If a robot's turret runs away, a steel slider in the base is driven along a curved track and must be brought to rest. You are designing the piece it runs into, one for each direction: 600 a year for 300 robots, plus spares, since it is used once.

The blow brings 6.7 kJ, of which friction of the slider takes about 0.9. The force should stay below 100 kN, to spare the slider's tooth. The track runs between radii of 248 and 302 mm and is 48 mm high under a lid. At its end is a flat wall 36 mm wide, square to a straight line that touches the 275 mm radius 60 mm before the wall. Before it is a level ledge 31 mm long, 6.5 mm above the track's floor, with an M6 thread 16 mm from the wall. The slider's end face is radial, and at the end of its free travel it leaves 120 mm for the piece. It must stay in place for years of normal running, in a dry but unheated space.

About 5.8 kJ must go into the piece at under 100 kN, so it has to give way steadily over a long stroke. A square steel tube folding end on does that. I choose 35 × 35 × 3 in S235, sawn to 120 mm and zinc plated. Its section of 371 mm² yields at 371 × 235 = 87 kN at least. But 235 MPa is only the grade's minimum; cold-formed tube often has 350, which makes 130 kN, too much for the tooth. So the tube must be bought annealed, with a measured yield of 260 MPa at most, or 96 kN. That is for slow loading: the slider comes at about 0.5 m/s, and struck so fast, mild steel first yields at half as much again or more, so the first peak may still pass 100 kN. If it does, the walls need dents near the front end, which lower that peak. I expect about 85 kN over 80 mm of folding, or 6.8 kJ; this must be tested at the slider's full speed, and the first peak measured.

The tube lies as a chord in the curved track. Its outer corners stay 3.4 mm inside the 302 mm radius, and there are 6.5 mm above it, and as much below it except on the ledge, where there is nothing. That does not clear the folds: half a fold is about 0.98 × ∛(32² × 3) = 14 mm long, and can stand out by more than the room there is. The folds will then press on lid, floor and walls, which can raise the force, so the test must be made in the track with its lid on.

One M6 screw through the lower wall, 16 mm from the end, holds it on the ledge. A 12 mm hole in the upper wall lets the screw and key in, and also weakens the section there. That does not settle where the first fold starts: the slider's face stands at 13° to the tube's front end and meets its inner edge first, with 8 mm still open at the outer one, so the tube may fold there before it folds at the hole. The test must show which.

The part in FreeCAD (millimetres):

```python
"""Crush tube."""

import FreeCAD as App
import Part
from FreeCAD import Vector

X, Z = Vector(1, 0, 0), Vector(0, 0, 1)
CLEARANCE = {3: 3.4, 4: 4.5, 5: 5.5, 6: 6.6, 8: 9, 10: 11, 12: 13.5, 16: 17.5, 20: 22}


def bar(length, width, r, z):
    """A square bar along the x axis with round corners, its centre line at height z."""
    box = Part.makeBox(length, width, width, Vector(0, -width / 2, z - width / 2))
    return box.makeFillet(r, [e for e in box.Edges if abs(e.tangentAt(e.FirstParameter).dot(X)) > 0.99])


CRUSH_TUBE, CRUSH_SCREW = (120, 35, 3), (16, 0)  # length, side and wall of a square tube; the screw's place from its tail
CRUSH_CORNER = 4

length, width, wall = CRUSH_TUBE
tube = bar(length, width, CRUSH_CORNER, width / 2)
tube = tube.cut(bar(length, width - 2 * wall, CRUSH_CORNER - wall, width / 2))

# The screw's head goes through the top wall, its shank through the bottom wall
depth = wall + 1
for d, top in ((12, width), (CLEARANCE[6], wall)):
    tube = tube.cut(Part.makeCylinder(d / 2, depth, Vector(*CRUSH_SCREW, top - depth), Z))

result = tube
Part.show(result)
```
